Every flight of this 0.94 kg drone ends in a slide on its foam belly over grass, grit or stubble. The hatch that forms the belly needs a wearing surface.

- Datum: centreline, X to port, Y aft with the nose's tip at Y 9, Z up from the ground.
- The hatch runs from Y 35.4 to 264.5. Its lowest line is at Z 10.5 at Y 36, Z 1 from Y 120 to 180, Z 5 at Y 240 and Z 8 at Y 262, and it curves up to both sides. Ahead of it a thin nose shell ends at Y 33, its outside 0.47 mm off the foam.
- Behind the hatch a thin tail shell begins at Y 265.5, its outside 0.5 mm above the hatch's lowest line carried on aft. Cover that edge, so that grass can't catch it.
- Leave a clear view of at least 33 mm for the camera at X 12, Y 189.
- A latch cup, 35 mm across, comes through at Y 242 and must end flush.
- The hatch is opened by hand at each battery change, so add little weight.
- 500 a year.

Foam grinds away on grit, so the belly gets a hard skin that follows it exactly. ASA sheet, vacuum-formed over a copy of the belly, ends at 0.45 mm thick and needs only a simple form. It stands 0.02 mm off the foam for contact cement, so the hatch backs nearly all of it and the shell needs little stiffness of its own.

It starts at Y 36, just behind the hatch's front edge, and ends at Y 272. That carries it 6.5 mm past the front edge of the tail shell, so grass slides from one to the other like over a roof tile. The skid's own front edge lies 3 mm behind the nose shell, which stands as far off the foam and keeps most grass off it. The sides are trimmed level at Z 14, clear of the ground.

Two holes are routed after forming. The camera's is 35 mm, 2 mm more than the view it needs. The latch cup's is 35.4 mm, a gap of 0.2 mm all round, so its rim can lie flush in the skin.

CAD program (CadQuery, mm):

```python
"""Belly skid."""

from math import atan2, cos, exp, radians, sin
import cadquery as cq

CHORD_Z = 45
NOSE_Y, NOSE_FULLNESS = 9, 2.4
BODY = [(90, 63, 3, 95, 4.3, 2.6), (120, 64, 1, 96, 3.7, 2.9), (150, 64, 1, 95, 3.1, 3.1), (180, 64, 1, 94, 2.9, 3.3),
        (210, 63, 2, 94, 3.4, 3.4), (240, 61, 5, 91, 3.7, 3.3), (262, 58, 9, 88, 3.6, 3.1), (278, 53, 12, 85, 3.3, 2.9),
        (290, 45, 15, 81, 2.9, 2.6), (298, 35, 18, 74, 2.6, 2.4), (302, 26, 21, 67, 2.3, 2.2)]
VALLEY, VALLEY_HALF = {180: 1, 210: 3.5, 240: 4.5, 262: 4, 278: 3}, 14
SHELL = 0.45
BOND = 0.02
SINTER_PLAY = 0.2
SKID_Y, SKID_Z = (36, 272), 14  # its ends and its rim
LAP, LAP_FROM = 1, 262  # hatch and skid lie this much lower from here on, so that the skid laps over the tail shell's edge
HATCH_Z = 22
CAMERA_Y = 189
LENS_X = 12
WINDOW_D = 37
LATCH_Y = 242
WELL_D = 31
WELL_WALL = 2
CATCH_D = WELL_D + 2 * WELL_WALL
SKID_HOLES = [((LENS_X, CAMERA_Y), WINDOW_D - 2), ((0, LATCH_Y), CATCH_D + 2 * SINTER_PLAY)]


def body_section(y, half, belly, top, above, below, valley=0.0):
    """A superellipse across the body, with the valley in its top."""
    points = []
    for k in range(32):
        c, s = sin(radians(k * 360 / 32)), -cos(radians(k * 360 / 32))
        n, high = (above, top - CHORD_Z) if s > 0 else (below, CHORD_Z - belly)
        r = (abs(c) ** n + abs(s) ** n) ** (-1 / n)
        points.append(cq.Vector(half * r * c, y, CHORD_Z + high * r * s - (s > 0) * valley * exp(-(half * r * c / VALLEY_HALF) ** 2)))
    return cq.Wire.assembleEdges([cq.Edge.makeSpline(points, periodic=True, parameters=list(range(33)))])


def fuselage(grow=0.0, lap=0.0):
    """The centre body from the nose to the end of the tail shell. The shells are larger all round by grow, and span the valley; lap lowers the belly at the tail."""
    y, half, belly, top, above, below = BODY[0]
    rows = []
    for angle in (3, 12, 22, 33, 44, 55, 66, 78):
        u = cos(radians(angle))
        high = (1 - u ** NOSE_FULLNESS) ** (1 / NOSE_FULLNESS)
        rows.append((y - (y - NOSE_Y + grow) * u, (half + grow) * sin(radians(angle)), CHORD_Z - (CHORD_Z - belly + grow) * high,
                     CHORD_Z + (top - CHORD_Z + grow) * high, above - 2 * u ** 8, below - 0.4 * u))
    for before, (y, half, belly, top, *fullness), after in zip([BODY[0], *BODY], BODY, [*BODY[1:], BODY[-1]]):
        lean = atan2(before[1] - after[1], after[0] - before[0])
        out = grow * cos(lean)
        rows.append((y + grow * sin(lean), half + out, belly - out - lap * (y >= LAP_FROM), top + out, *fullness, 0 if grow else VALLEY.get(y, 0)))
    return cq.Workplane(obj=cq.Solid.makeLoft([body_section(*row) for row in rows]))


outline = cq.Workplane("XY", origin=(0, 0, SKID_Z)).moveTo(0, sum(SKID_Y) / 2).rect(200, SKID_Y[1] - SKID_Y[0])
for at, d in SKID_HOLES:
    outline = outline.moveTo(*at).circle(d / 2)

result = (
    fuselage(BOND + SHELL, LAP)
    .intersect(outline.extrude(-HATCH_Z))
    .cut(fuselage(BOND, LAP))
)
```
